A shaft is locked by pressing a brass pad on the rim of its drum. This part presses the pad and is turned by a hinged lever. Distances are from the shaft's axis.

- Housing: a radial M10 thread from 47.5 to 70 mm.
- Pad: 8 mm across, its back at 51.4 mm when locked, with a 4.02 mm stem 5 mm long. It must turn and come out with this part.
- Lever: 6 mm thick, with a 5.2 mm hole. Its edges lie 6.5 and 8.5 mm from the hole and its heel 5 mm behind it. It must flip from one side to the other, and droop only a little when let go.
- The lever's pin is 5 mm, of soft steel.
- The frame's face is 23 mm from the part's axis.
- 100 N at 60 mm on the lever gives about 6 kN of thrust. Nothing but the pad may stop the part.
- 500 a year.

The screw is turned from 42CrMo4. Its smallest loaded ring is the thread round the pad's hole, where 6 kN gives about 150 MPa.

Eighteen millimetres of M10 thread fill the housing above the pad when locked. Above it is a plain 8 mm neck, 10 mm long. It keeps the head 9.4 mm off the housing, so the pad alone stops the screw, even when worn. The tip has a 4 mm reamed hole, 6 mm deep, that grips the pad's stem.

The head is 21 mm across and 20 mm high, well clear of the frame. A 6.6 mm slot takes the lever. The pin sits 5 mm below the top and 11 mm above the slot's floor. The lever's heel corner swings at √(5² + 8.5²) = 9.9 mm, so it clears the floor and the lever can flip. Let go, its edge lies on the floor after about 12° of droop on one side and 22° on the other. The pin's hole is countersunk to 7 mm at both ends, so the soft pin can be spread into it.

The part in FreeCAD (millimetres):

```python
"""Lock screw. z = 0 is its tip, on the pad's back, 51.4 mm from the shaft's axis when locked; z runs outwards to the head."""

from math import radians, tan

import FreeCAD as App
import Part
from FreeCAD import Vector

REAMING = 0.3
EDGE, LEAD = 0.5, 1  # chamfers: broken edge, lead-in
LOCK_SCREW, LOCK_THREAD_L = 10, 18
NECK_D, NECK_L, HEAD_D, HEAD_L, SLOT_W, SLOT_DEPTH = 8, 10, 21, 20, 6.6, 16
PIN_D = 5
PIN_DROP = 5
PIN_SINK = 7
STEM_D = 4
STEM_DEPTH = 6
LOCK_L = LOCK_THREAD_L + NECK_L + HEAD_L


def half_section(*corners):
    """Face of a turned piece; a corner is (diameter, z) or (diameter, z, chamfer)."""
    points = [Vector(d / 2, 0, z) for d, z, *_ in corners]
    outline = []
    for i, (point, corner) in enumerate(zip(points, corners)):
        if len(corner) == 3:
            for neighbour in (points[i - 1], points[(i + 1) % len(points)]):
                outline.append(point + (neighbour - point).normalize() * corner[2])
        else:
            outline.append(point)
    return Part.Face(Part.makePolygon(outline + outline[:1]))


def blind_hole(d, depth, core, core_depth):
    """A tapped or reamed hole under z = 0, with the drilled hole and its point beyond."""
    point = core / 2 / tan(radians(70))
    half = half_section((0, 0), (0, -core_depth - point), (core, -core_depth), (core, -depth), (d, -depth), (d, 0))
    return half.revolve(Vector(0, 0, 0), Vector(0, 0, 1), 360)


head_z = LOCK_L - HEAD_L
half = half_section((0, 0), (LOCK_SCREW, 0, LEAD), (LOCK_SCREW, LOCK_THREAD_L), (NECK_D, LOCK_THREAD_L), (NECK_D, head_z),
                    (HEAD_D, head_z, EDGE), (HEAD_D, LOCK_L, EDGE), (0, LOCK_L))
screw = half.revolve(Vector(0, 0, 0), Vector(0, 0, 1), 360)

stem_hole = blind_hole(STEM_D, STEM_DEPTH, STEM_D - REAMING, STEM_DEPTH + 1)
screw = screw.cut(stem_hole.rotated(Vector(0, 0, 0), Vector(1, 0, 0), 180))

slot = Part.makeBox(2 * HEAD_D, SLOT_W, 2 * SLOT_DEPTH, Vector(-HEAD_D, -SLOT_W / 2, LOCK_L - SLOT_DEPTH))
screw = screw.cut(slot)

pin_z = LOCK_L - PIN_DROP
screw = screw.cut(Part.makeCylinder(PIN_D / 2, 2 * HEAD_D, Vector(0, -HEAD_D, pin_z), Vector(0, 1, 0)))
for side in (-1, 1):
    # 90 degree countersink, PIN_SINK wide at HEAD_D / 2 and running on outwards
    base = Vector(0, side * (HEAD_D + PIN_SINK) / 2, pin_z)
    screw = screw.cut(Part.makeCone(PIN_SINK, 0, PIN_SINK, base, Vector(0, -side, 0)))

result = screw
Part.show(result)
```
